A driverless truck has two rubber contact edges across its tail, one above the other. Each needs a firm, smooth back to be bonded to. This part gives one edge that back, along the rim of a horizontal deck plate.

- The deck is 4.76 mm steel. Its rim is an arc of 680 mm radius over 64°, with a straight 29 mm tail at each end, and the ends are 770 mm apart.
- The rubber edge is 36 mm high, and its top is level with the deck's top.
- The edge's 4 mm signal lead leaves through its back, at mid-length and mid-height.
- A bump presses with 750 N on any 100 mm of length.
- Dry floors, knocks from pallets; 120 a year.

The rubber needs a continuous face of its own height, so I take a strip 36 mm wide, roll it to the deck's rim and weld it on. S235 plate of 4.76 mm, the same as the deck, rolls and welds easily.

The inside follows the deck's 680 mm arc. The straight 29 mm tails suit the rolls as well, since they leave the ends of a strip nearly flat.

The deck holds the strip only along its top, so the rest hangs free. A bump at mid-height acts 13 mm below the deck. 750 N on 100 mm then gives 750 x 13.2 / (100 x 4.76² / 6) = 26 MPa, so it needs no lower support.

One 8 mm hole in the middle lets the 4 mm lead through with room to spare. The strip is symmetrical, so both levels use the same piece.

The model, in CadQuery:

```python
"""Bumper bow."""

import math
import cadquery as cq

T5 = 4.76
HALF = 385
ARM_REAR = 1543
RAIL_H = 36
BOW_ANGLE = 32
BOW_R = 680
SCANNER_X = 1615

cos_a = math.cos(math.radians(BOW_ANGLE))
sin_a = math.sin(math.radians(BOW_ANGLE))
outer_r = BOW_R + T5
centre_x = ARM_REAR + HALF * sin_a / cos_a - BOW_R / cos_a

bow = (
    cq.Workplane("XY")
    .moveTo(ARM_REAR, -HALF)
    .lineTo(ARM_REAR + T5 * cos_a, -HALF - T5 * sin_a)
    .lineTo(centre_x + outer_r * cos_a, -outer_r * sin_a)
    .threePointArc((centre_x + outer_r, 0), (centre_x + outer_r * cos_a, outer_r * sin_a))
    .lineTo(ARM_REAR + T5 * cos_a, HALF + T5 * sin_a)
    .lineTo(ARM_REAR, HALF)
    .lineTo(centre_x + BOW_R * cos_a, BOW_R * sin_a)
    .threePointArc((centre_x + BOW_R, 0), (centre_x + BOW_R * cos_a, -BOW_R * sin_a))
    .close()
    .extrude(RAIL_H)
)

scanner_hole = (
    cq.Workplane("YZ", origin=(SCANNER_X, 0, RAIL_H / 2))
    .circle(8 / 2)
    .extrude(200)
)

result = bow.cut(scanner_hole)
```
